Design the output shaft of an air-driven quarter-turn actuator, with the gear that a rack drives. Positions run along the shaft from the gear's middle, forward positive, in mm. Plain bushings with 9.56 bores run from 7.5 to 19.0 and from -7.5 to -17.1; their inner faces take end thrust. The rack has module 0.8 and 20° teeth, with its pitch line 9.6 from the shaft's axis and gaps 1.0 deep below that line and 0.06 wider than half the pitch; total play should be 0.12. A gap faces the shaft at mid-travel, when the key must point away from the rack. The gear turns in a 21.2 chamber and is slid sideways into mesh. The customer's 9.525 hub takes a No. 204 Woodruff key centred at 32.4. Loads are 294 N from the rack, 1,112 N sideways at the key at rest, and 111 N of thrust. A plate at -17.4 must not be touched. The yearly need is 5,000.

Bending decides the material. The sideways load acts 19.15 mm from the front bushing's middle, so a 9.525 mm shaft sees 1,112 × 19.15 / 84.8 = 251 MPa. Strain-hardened 304 bar yields at 550 MPa and doesn't rust.

I turn shaft and gear in one piece, hob the teeth and grind the journals. There are 24 teeth, thinned by 0.06 mm. The tips are turned to 20.6 mm, which leaves 0.3 mm to the chamber and 0.3 mm to the floor of the rack's gaps. A 1 mm chamfer on both ends of the teeth leads them into the rack.

The tooth count is even, so a tooth in line with the key seat has another opposite it, which enters the rack's middle gap with the key pointing away.

Collars of 12.5 mm beside the gear take the thrust, with 0.2 mm of end play. The rear end stops at -16.4 mm, 1 mm short of the plate.

CAD program (CadQuery, mm):

```python
"""Pinion shaft."""

from math import acos, cos, degrees, pi, radians, sin, tan
import cadquery as cq

INCH = 25.4
MODULE, TEETH, PRESSURE_ANGLE = 0.8, 24, 20
BACKLASH = 0.06  # off the pinion's teeth and the rack's alike: runs with the centres 0.15 off
PITCH_R = MODULE * TEETH / 2
ADDENDUM = 0.7  # of the pinion, whose tips are turned short to clear the gear chamber
TIP_R, ROOT_R = PITCH_R + ADDENDUM, PITCH_R - 1.25 * MODULE
BLOCK_W = 34.8
THRUST_Y = 7.5  # inner faces of both bushings
SHAFT_D, SHAFT_OUT, SHAFT_CHAMFER = 3 / 8 * INCH, 27.7, 0.7
SHAFT_SUNK = 1  # under the rear face, clear of a plate that the block is bolted to
SHAFT_REAR, SHAFT_TIP = SHAFT_SUNK - BLOCK_W / 2, BLOCK_W / 2 + SHAFT_OUT
CENTRE_HOLE_D, CENTRE_HOLE_ANGLE = 1.8, 60
CENTRE_HOLE_DEPTH = CENTRE_HOLE_D / 2 / tan(radians(CENTRE_HOLE_ANGLE / 2))
PINION_W, PINION_CHAMFER = 10, 1  # the chamfer leads the teeth into the rack
COLLAR_D, END_PLAY = 12.5, 0.2  # thrust collars beside the pinion
COLLAR_Y = THRUST_Y - END_PLAY / 2
KEY_D = INCH / 2
KEY_W = 1.59
KEY_SEAT_DEPTH = 4.25
KEY_Y = SHAFT_TIP - INCH / 2
KEY_CENTRE = SHAFT_D / 2 - KEY_SEAT_DEPTH + KEY_D / 2
RACK_PITCH = pi * MODULE


def polar(radius, angle):
    return radius * cos(radians(angle)), radius * sin(radians(angle))


def tooth_gap():
    """One involute gap of the pinion, about the x axis."""
    base_r = PITCH_R * cos(radians(PRESSURE_ANGLE))

    def involute(r):
        return degrees(tan(acos(base_r / r)) - acos(base_r / r))

    at_base = degrees((RACK_PITCH / 2 + BACKLASH) / 2 / PITCH_R) - involute(PITCH_R)
    radii = [base_r + (TIP_R + 0.1 - base_r) * (k / 5) ** 1.5 for k in range(6)]
    flank = [polar(r, at_base + involute(r)) for r in radii]
    opposite = [(x, -y) for x, y in reversed(flank)]
    return (
        cq.Workplane("XY")
        .moveTo(*polar(ROOT_R, at_base))
        .lineTo(*flank[0])
        .spline(flank[1:], includeCurrent=True)
        .lineTo(TIP_R + MODULE, 0)
        .lineTo(*opposite[0])
        .spline(opposite[1:], includeCurrent=True)
        .lineTo(*polar(ROOT_R, -at_base))
        .threePointArc((ROOT_R, 0), polar(ROOT_R, at_base))
        .close()
        .extrude(COLLAR_Y, both=True)
    )


corners = [
    (0, SHAFT_REAR), (SHAFT_D, SHAFT_REAR), (SHAFT_D, -COLLAR_Y), (COLLAR_D, -COLLAR_Y),
    (COLLAR_D, -PINION_W / 2), (2 * TIP_R, -PINION_W / 2), (2 * TIP_R, PINION_W / 2),
    (COLLAR_D, PINION_W / 2), (COLLAR_D, COLLAR_Y), (SHAFT_D, COLLAR_Y), (SHAFT_D, SHAFT_TIP),
    (CENTRE_HOLE_D, SHAFT_TIP), (0, SHAFT_TIP - CENTRE_HOLE_DEPTH),
]  # (diameter, z)
largest = cq.selectors.RadiusNthSelector(-1)
shaft = (
    cq.Workplane("XZ")
    .polyline([(d / 2, z) for d, z in corners])
    .close()
    .revolve(360, (0, 0), (0, 1))
    .edges(largest).chamfer(PINION_CHAMFER)
    .faces("<Z").edges(largest).chamfer(SHAFT_CHAMFER)
    .faces(">Z").edges(largest).chamfer(SHAFT_CHAMFER)
)

# Teeth; one stands in line with the key seat
gap = tooth_gap().val()
gaps = (
    cq.Workplane("XY")
    .polarArray(0, 180 / TEETH, 360, TEETH)
    .eachpoint(lambda loc: gap.moved(loc))
)
shaft = shaft.cut(gaps)

# Woodruff key seat
key = (
    cq.Workplane("XZ")
    .moveTo(KEY_CENTRE, KEY_Y)
    .circle(KEY_D / 2)
    .extrude(KEY_W / 2, both=True)
)
result = shaft.cut(key)
```
